Transformer coils are pressed down by M12 jack screws, whose ends, 12 mm across, would dig into the wooden blocks below them; this part goes between screw and block, 2,400 a year. Taking the middle of the block's top as datum, the block measures 56 x 50, the screw comes down on that middle, and the clamp that it is threaded through lies 20 above, a height that must also leave some travel for the screw. It works in oil at up to 100 C, is laid in loose by hand, and must not wander off when a short circuit shakes the coil.

The plate has to turn a point load into an even one. Cut to the block's full 56 x 50, it offers 2,800 mm2 in place of the screw end's 113. Each kN of thrust then presses the wood with 0.36 MPa on average, where the bare screw would give 8.8.

It is S235 flat bar, 10 thick, sawn to length. This takes half the 20 under the clamp and leaves the other half for the screw's travel, as a coil may stand higher than drawn. One that settles only widens this gap, and the screw is turned down after it.

The only machined feature is a round seat in the middle of the top, 16 across and 3 deep, plunged with an end mill. The screw's end stands in it with 2 to spare all round, so small errors of position do no harm, yet the plate cannot slide away while the screw is down. That is why it needs no fastening of its own. Under the seat 7 mm of steel remain to spread the load.

The model, in OpenSCAD:

```openscad
// Pressure plate. A jack screw in the upper clamp bears in its seat and presses the coil down.

$fn = 96;

BLOCK_L = 56;
BLOCK_W = 50;
PRESSURE_PLATE_T = 10;
JACK_SEAT_D = 16;
JACK_SEAT_DEPTH = 3;
eps = 0.01;

difference() {
    translate([-BLOCK_L / 2, -BLOCK_W / 2, 0])
        cube([BLOCK_L, BLOCK_W, PRESSURE_PLATE_T]);
    translate([0, 0, PRESSURE_PLATE_T - JACK_SEAT_DEPTH])
        cylinder(d = JACK_SEAT_D, h = JACK_SEAT_DEPTH + eps);
}
```
